At 8,000 rpm a small servo rotor needs correcting in two planes, and this part, one at each end of the magnets, supplies material that can be taken away there. It sits on a 16.04 mm knurled shaft seat against a stack of steel sheets, beside magnets whose outside diameter is 34.6 mm; a glass band 0.3 mm thick, wound over the magnets, runs 2 mm onto its rim, and the copper winding round it starts at 36.8 mm diameter. It must not lead the magnets' field away from the air gap, and two go into each of 6,000 motors a year.

Steel beside the magnets would short-circuit their field at the ends, so the plate is brass. Brass is non-magnetic, and heavy enough that a shallow drilled hole removes a useful amount. It is turned from bar.

The outside is 34.6 mm, level with the magnets, so the band runs onto it without a step. This also puts the drilled holes as far from the axis as the band allows. At 3 mm thick, the plate gives the band its 2 mm and leaves 1 mm of bare rim. The band's outside stays at least 0.8 mm clear of the winding.

The bore is 16 mm, a press fit of 0.04 mm on the knurl. Both edges of one face have 0.3 mm chamfers, and the one in the bore leads the plate onto the shaft.

CAD program (build123d, mm):

```python
"""Balance plate."""

from build123d import *

EDGE = 0.3
CORE_D = 28.5
CORE_BORE = 16
GLUE = 0.05
MAGNET_T = 3
MAGNET_D = CORE_D + 2 * (GLUE + MAGNET_T)
PLATE_T = 3


def ring(bore, outside, length):
    with BuildPart() as part:
        with BuildSketch():
            Circle(outside / 2)
            Circle(bore / 2, mode=Mode.SUBTRACT)
        extrude(amount=length)
    return part.part


bore = CORE_BORE
outside = MAGNET_D
length = PLATE_T

with BuildPart() as part:
    add(ring(bore, outside, length))
    chamfer(part.edges().filter_by(GeomType.CIRCLE).group_by(Axis.Z)[0], EDGE)

result = part.part
```
